The last housing of a robot arm: it bends between two fork cheeks and holds the tool's roll drive. Datum: bend axis as y, tool axis as z, crossing at zero.

- Cheeks: inner faces at y = ±40.
- Bend reducer at −y: output Ø40 ending at y = −35, six M3 of grade 12.9 on a 26 circle, 28 N m peak.
- Hollow ring at +y: spigot Ø36, four M3 on a 42 circle; wires enter through its 32 mm bore.
- A stop pin, Ø6, reaches in to y = 34 at 40 mm radius; travel ±120°, with Ø10 pads.
- Roll drive, put in from the front: barrel Ø53, flange Ø66 seated at z = 62, six M3 on a 59 circle. Its motor, Ø51 over the corners, ends at z = −35.
- The drive takes grease through its flanks at z = 52.
- A cover closes the rear: four M3 at x = ±38.5, y = ±26.5.
- A Ø6 pin zeroes both drives: the bend in the +y side at x = 20, z = 50, the roll in the front at x = 44, y = 0.
- Behind the bend axis, the fork leaves a radius of 90.
- 600 a year, among damp leaves.

With 80 mm between the cheeks I make the body 76 wide, so 2 mm stays free each side. It is 100 mm the other way, 106 at the front rim, and runs from z = −35, level with the motor's end, to z = 70.

A356 is sand cast on its side around one core. The core leaves a room of 88 × 58 mm, larger than the motor, because wires pass beside it and the bend reducer's screws are driven from inside. The walls are 6 to 7 mm, and 11 on the bend reducer's side.

Those six M3 screws carry the torque by friction: at 3.3 kN each, 6 × 3,300 × 0.15 × 0.013 = 39 N m, against 28. The Ø40 pilot only centres.

The front is bored Ø53 for the barrel, with an 8 mm deep recess for the flange. A groove 4.5 mm deep lets the stop pin pass and ends in wider pockets that trap the pads. Over the room it leaves 2.5 mm of wall. Both flanks have an M6 port at z = 52, so fresh grease enters on one side and old grease leaves on the other.

The part in FreeCAD (millimetres):

```python
"""Wrist body. J5 is the bend drive and J6 the roll drive; the adapter is the roll drive's barrel with its flange."""

import math

import FreeCAD as App
import Part
from FreeCAD import Vector

TRAVEL = {"J1": (-160, 160), "J2": (-45, 135), "J3": (50, 170), "J4": (-160, 160), "J5": (-120, 120), "J6": (-200, 200)}
OVERRUN = 1  # degree from a software limit to its stop
ORIGIN_D, ORIGIN_AT = 6, {"J1": (0, 80), "J2": (-83, 0), "J3": (-50, 0), "J4": (45, 35), "J5": (50, 20), "J6": (44, 0)}
DRAFT, STOCK, CAST_R = 1.2, 2, 3  # castings: draft, machining stock, fillets
LEAD_IN = 0.5
PITCH = {3: 0.5, 4: 0.7, 5: 0.8, 6: 1, 8: 1.25, 12: 1, 14: 1, 16: 1.5}
CLEAR = {3: 3.4, 4: 4.5, 5: 5.5, 6: 6.6, 8: 9}
PILOT = 3
MINI_FLANGE = 66
MINI_T = 6
MINI_PCD = 59
MINI_OUT = 40
J5_OUT_PCD = 26
# d, height, shank, length
POSTS = {"J1": (20, 12, 16, 18), "J2": (20, 10, 15, 13.5), "J3": (16, 7.5, 12, 13.5), "J4": (6, 6, 6, 10), "J5": (6, 6, 6, 14)}
PAD_PRESS = 0.1
# radius, angle, width, depth, pad, thick, tongue
STOPS = {"J2": (65, 200, 22, 10, 28, 10, 45), "J3": (52, 90, 18, 7.5, 22, 7, 0), "J4": (48, 105, 7, 5.5, 10, 5, 0), "J5": (40, 0, 7, 4.5, 10, 5, 0)}
WRIST_W = 100
WRIST_HALF = 38
WRIST_R = 14
WRIST_REAR = -35
WRIST_FRONT = 70
WRIST_LIP, WRIST_LIP_L = 3, 10
WRIST_ROOM, WRIST_ROOM_R, WRIST_FLOOR = (88, 58), 26, 46
WRIST_SCREWS = (77, 53)
RING_SPIGOT = 36
RING_PCD = 42
ADAPTER_D = 53
ADAPTER_T = 4
GREASE_Z = 52
CAP_SKIRT = 1.5
CAP_GAP = 0.5
X, Z = Vector(1, 0, 0), Vector(0, 0, 1)
FLIP = App.Placement(Vector(), App.Rotation(X, 180))
CENTRE = [(0, 0)]


def pos(x, y, z=0):
    return App.Placement(Vector(x, y, z), App.Rotation())


def turn(angle):
    return App.Placement(Vector(), App.Rotation(Z, angle))


def polar(radius, angle):
    return radius * math.cos(math.radians(angle)), radius * math.sin(math.radians(angle))


def bolt_circle(pcd, count, first=0):
    return [polar(pcd / 2, first + 360 * k / count) for k in range(count)]


def four(width, height):
    return [(-width / 2, -height / 2), (width / 2, -height / 2), (width / 2, height / 2), (-width / 2, height / 2)]


def facing(origin, out, x_dir=(1, 0, 0)):
    """A frame on a face, with z pointing out of the metal."""
    out, x_dir = Vector(*out), Vector(*x_dir)
    return App.Placement(Vector(*origin), App.Rotation(x_dir, out.cross(x_dir), out, "ZXY"))


# A cut is (name, kind, frame, points, size, depth).
def faced(name, frame, length, width, stock=STOCK):
    return (name, "face", frame * pos(0, 0, stock), CENTRE, (length, width), stock)


def polygon(points):
    points = [Vector(*p) for p in points]
    return Part.Face(Part.makePolygon(points + points[:1]))


def turned(profile):
    """A body of revolution about z through (diameter, z) points."""
    return polygon([(d / 2, 0, z) for d, z in profile]).revolve(Vector(), Z, 360)


def removed(kind, d, depth):
    """The metal that one feature takes away."""
    if kind in ("face", "pocket"):
        length, width = d[:2]
        room = Part.makeBox(length, width, depth, Vector(-length / 2, -width / 2, -depth))
        if kind == "pocket":
            room = room.makeFillet(d[2], [e for e in room.Edges if e.BoundBox.ZLength > 1])
        return room
    if kind == "tap":
        core, drilled = d - PITCH[d], depth + 2.5 * PITCH[d]
        return turned([(0, 0), (d, 0), (d, -depth), (core, -depth), (core, -drilled), (0, -drilled - 0.3 * core)])
    if kind == "ream":
        return turned([(0, 0), (d, 0), (d, -depth), (d - 0.2, -depth), (d - 0.2, -depth - 1), (0, -depth - 1 - 0.3 * (d - 0.2))])
    if kind == "bore":
        return turned([(0, 0), (d + 2 * LEAD_IN, 0), (d, -LEAD_IN), (d, -depth), (0, -depth)])
    return turned([(0, 0), (d, 0), (d, -depth), (0, -depth - 0.3 * d * (kind == "drill"))])


def machine(body, cuts):
    """Takes a list of features out of a body."""
    for name, kind, frame, points, size, depth in cuts:
        tool = removed(kind, size, depth)
        body = body.cut([tool.transformed((frame * pos(x, y)).toMatrix()) for x, y in points])
    return body


def origin_hole(joint, frame, depth):
    """One of the two holes that the origin pin lines up."""
    x, y = ORIGIN_AT[joint]
    return (f"{joint} origin hole", "ream", frame * pos(x, y), CENTRE, ORIGIN_D, depth)


# A groove is (frame, radius, first, last, width, depth, pocket).
def stop_groove(joint, frame, angles):
    """angles: where the post stands at the two software limits."""
    radius, angle, width, depth, pad, thick, tongue = STOPS[joint]
    beyond = OVERRUN + math.degrees((POSTS[joint][0] / 2 + (tongue or pad / 2)) / radius)
    return (frame, radius, min(angles) - beyond, max(angles) + beyond, width, depth, pad - PAD_PRESS)


def pad_pockets(groove):
    frame, radius, first, last, width, depth, pocket = groove
    return ("stop pad pockets", "mill", frame, [polar(radius, angle) for angle in (first, last)], pocket, depth)


def groove_room(groove):
    """The groove between its pad pockets, which take in its ends."""
    frame, radius, first, last, width, depth, pocket = groove
    base = Vector(0, 0, -depth)
    room = Part.makeCylinder(radius + width / 2, depth, base, Z, last - first)
    room = room.cut(Part.makeCylinder(radius - width / 2, depth, base))
    return room.transformed((frame * turn(first)).toMatrix())


RING_SIDE = facing((0, WRIST_HALF, 0), (0, 1, 0))
DRIVE_SIDE = facing((0, -WRIST_HALF, 0), (0, -1, 0))
GREASE_SIDE = facing((-WRIST_W / 2, 0, GREASE_Z), (-1, 0, 0), (0, 1, 0))
RELIEF_SIDE = turn(180) * GREASE_SIDE
WRIST_BACK = pos(0, 0, WRIST_REAR) * FLIP
J6_FACE = WRIST_FRONT + CAP_GAP + CAP_SKIRT  # the roll drive's face stands 2 mm proud of the body, so a cap screwed over it clamps the drive alone
J6_SEAT = J6_FACE - MINI_T
RING_FACE = RING_SIDE * turn(-90)  # x along the tool
J5_GROOVE = stop_groove("J5", RING_FACE, TRAVEL["J5"])
DRIVE_WALL = 6
DRIVE_INSIDE = WRIST_HALF - PILOT - DRIVE_WALL
WRIST_CUTS = [
    *[faced(name, frame, WRIST_W + 2 * WRIST_LIP + 4, 2 * (WRIST_HALF + STOCK) + 4, 4) for name, frame in (("rear", WRIST_BACK), ("front", pos(0, 0, WRIST_FRONT)))],
    *[faced("side", pos(0, 0, (WRIST_REAR + WRIST_FRONT) / 2) * side, WRIST_W, WRIST_FRONT - WRIST_REAR + 8) for side in (DRIVE_SIDE, RING_SIDE)],
    ("J5 screws' seat", "pocket", WRIST_BACK, [(0, DRIVE_INSIDE - 12)], (52, 24, 10), 18 - WRIST_REAR),
    ("cover threads", "tap", WRIST_BACK, four(*WRIST_SCREWS), 3, 7),
    ("J6 flange recess", "mill", pos(0, 0, WRIST_FRONT), CENTRE, MINI_FLANGE + 0.6, WRIST_FRONT - J6_SEAT + ADAPTER_T),
    ("adapter bore", "bore", pos(0, 0, J6_SEAT - ADAPTER_T), CENTRE, ADAPTER_D, J6_SEAT - ADAPTER_T - WRIST_FLOOR + 3),
    ("J6 flange threads", "tap", pos(0, 0, J6_SEAT - ADAPTER_T), bolt_circle(MINI_PCD, 6, 30), 3, 8),
    ("J5 output pilot", "bore", DRIVE_SIDE, CENTRE, MINI_OUT, PILOT),
    ("J5 output screws", "drill", DRIVE_SIDE * pos(0, 0, -PILOT), bolt_circle(J5_OUT_PCD, 6), CLEAR[3], DRIVE_WALL + 1),
    ("ring pilot", "bore", RING_SIDE, CENTRE, RING_SPIGOT, 9),
    ("ring threads", "tap", RING_SIDE, bolt_circle(RING_PCD, 4), 3, 9),
    pad_pockets(J5_GROOVE),
    origin_hole("J5", RING_FACE, 4.5),
    origin_hole("J6", pos(0, 0, WRIST_FRONT), 7.5),
    *[("grease passage", "drill", side, CENTRE, CLEAR[3], (WRIST_W - ADAPTER_D) / 2 + 1) for side in (GREASE_SIDE, RELIEF_SIDE)],
    ("nipple thread", "tap", GREASE_SIDE, CENTRE, 6, 8),
    ("relief fitting's thread", "tap", RELIEF_SIDE, CENTRE, 6, 8),
]


def wrist_prism(width, sides, radius, rear, front):
    """A body along z between two values of y, with round corners. Its flanks and ends have draft from the parting on y = 0."""
    slope = math.tan(math.radians(DRAFT))
    (x0, y0), (x1, y1) = [(width / 2 - abs(y) * slope, y) for y in sides]
    corners = [(-x0, y0), (x0, y0), (width / 2, 0), (x1, y1), (-x1, y1), (-width / 2, 0)]
    prism = polygon([(x, y, rear - 1) for x, y in corners]).extrude(Vector(0, 0, front - rear + 2))
    prism = prism.makeFillet(radius, [e for e in prism.Edges if e.BoundBox.ZLength > 1 and abs(e.CenterOfMass.y) > 1])
    half = WRIST_HALF + 2 * STOCK
    lean = half * slope
    ends = [(-half, rear + lean), (0, rear), (half, rear + lean), (half, front - lean), (0, front), (-half, front - lean)]
    return prism.common(polygon([(-width, y, z) for y, z in ends]).extrude(Vector(2 * width, 0, 0)))


def wrist_skin():
    """The wrist as cast, without its core."""
    sides, front = (-WRIST_HALF - STOCK, WRIST_HALF + STOCK), WRIST_FRONT + STOCK + 1
    body = wrist_prism(WRIST_W, sides, WRIST_R + STOCK, WRIST_REAR - STOCK - 1, front)
    lip = wrist_prism(WRIST_W + 2 * WRIST_LIP, sides, WRIST_R + STOCK, WRIST_FRONT - WRIST_LIP_L, front)
    return body.fuse(lip).removeSplitter()


def wrist_core(prints=1):
    """The J6 motor's room and the adapter's bore; prints is how far it stands out of the casting."""
    (length, width), low, beyond = WRIST_ROOM, STOCK - DRIVE_INSIDE, STOCK + 1 + prints
    neck = ADAPTER_D - 2 * STOCK - 2
    core = wrist_prism(length, (low, low + width), WRIST_ROOM_R, WRIST_REAR - beyond, WRIST_FRONT)
    core = core.common(Part.makeBox(200, 200, 200, Vector(-100, -100, WRIST_FLOOR - 200)))
    core = core.makeFillet(CAST_R, [e for e in core.Edges if e.BoundBox.ZMin > WRIST_FLOOR - 0.1])
    return core.fuse(Part.makeCylinder(neck / 2, WRIST_FRONT + beyond)).removeSplitter()


wrist = wrist_skin().cut(wrist_core())
wrist = machine(wrist, WRIST_CUTS)
wrist = wrist.cut(groove_room(J5_GROOVE))

result = wrist.removeSplitter()
Part.show(result)
```
